- This nut closes the plug-in joint of a drone's arm. A technician turns it with bare hands, on a roof, in any weather.
- Datum: outer face of the collar that it pulls on; minus is toward the body.
- Collar: 42.6 mm across, 3 mm thick, on an arm tube of 40 mm over which the nut must slide.
- Socket: male thread M44 × 1 from -3 to -13.2 mm.
- An O-ring of 2 mm cord sits on a 41 mm groove floor between -13.2 and -15.8 mm. The nut should squeeze it by about a tenth, so that vibration can't turn the nut.
- Load: 1 kN of draw. The joint's bore takes the arm's bending once its play is used up.
- Room: 60 mm across, from -20 to +20 mm.
- Six per aircraft, 600 a year.

Everything here is concentric, so the nut is turned, knurled and threaded in one go on the end of a thick 6061-T6 tube, then parted off and faced.

A 3 mm lip with a 40.3 mm bore slides along the tube and catches the collar. After the chamfers they overlap on a ring of about 98 mm², so 1 kN presses with 10 MPa. Next to the lip a relief of 44.4 mm clears the collar and gives the threading tool its run-out. The thread then runs for 9 mm, of which about 8 mm engage.

The last 5 mm open to 44.6 mm and cover the O-ring. Between this bore and the groove's floor lies 1.8 mm for a 2 mm cord, which is the 10% squeeze. The mouth's chamfer leads the ring in.

Outside, 48 mm across and 20 mm long makes a full grip for the fingers, and still leaves 2 mm of wall over the thread.

The part in FreeCAD (millimetres):

```python
"""Ring nut."""

import FreeCAD as App
import Part
from FreeCAD import Vector

TUBE_D = 40
JOINT_THREAD = 44
NUT_MOUTH = 44.6
NUT_MOUTH_L = 5
NUT_D, NUT_SKIRT, NUT_LIP, NUT_LIP_BORE, NUT_RELIEF = 48, 17, 3, TUBE_D + 0.3, 3
NUT_OUTSIDE = [(NUT_D, -NUT_SKIRT, 0.6), (NUT_D, NUT_LIP, 1.2)]
NUT_THREAD_Z = NUT_MOUTH_L - NUT_SKIRT
NUT_INSIDE = [(NUT_MOUTH, -NUT_SKIRT, 0.6), (NUT_MOUTH, NUT_THREAD_Z), (JOINT_THREAD, NUT_THREAD_Z + 0.3), (JOINT_THREAD, -NUT_RELIEF),
              (JOINT_THREAD + 0.4, -NUT_RELIEF), (JOINT_THREAD + 0.4, 0), (NUT_LIP_BORE, 0, 0.2), (NUT_LIP_BORE, NUT_LIP, 0.3)]


def chamfered(outline):
    """A closed outline of (diameter, z, chamfer) corners as (radius, 0, z) points."""
    points, out = [Vector(c[0] / 2, 0, c[1]) for c in outline], []
    for k, (corner, p) in enumerate(zip(outline, points)):
        neighbours = (points[k - 1], points[(k + 1) % len(points)])
        out += [p + (n - p).normalize() * corner[2] for n in neighbours] if len(corner) > 2 else [p]
    return out


def half_section(outside, inside):
    """The face of a round piece, to revolve about z."""
    points = chamfered(outside + inside[::-1])
    return Part.Face(Part.makePolygon(points + points[:1]))


def make_ring_nut():
    """Knurled outside."""
    return half_section(NUT_OUTSIDE, NUT_INSIDE).revolve(Vector(0, 0, 0), Vector(0, 0, 1), 360)


result = make_ring_nut()
Part.show(result)
```
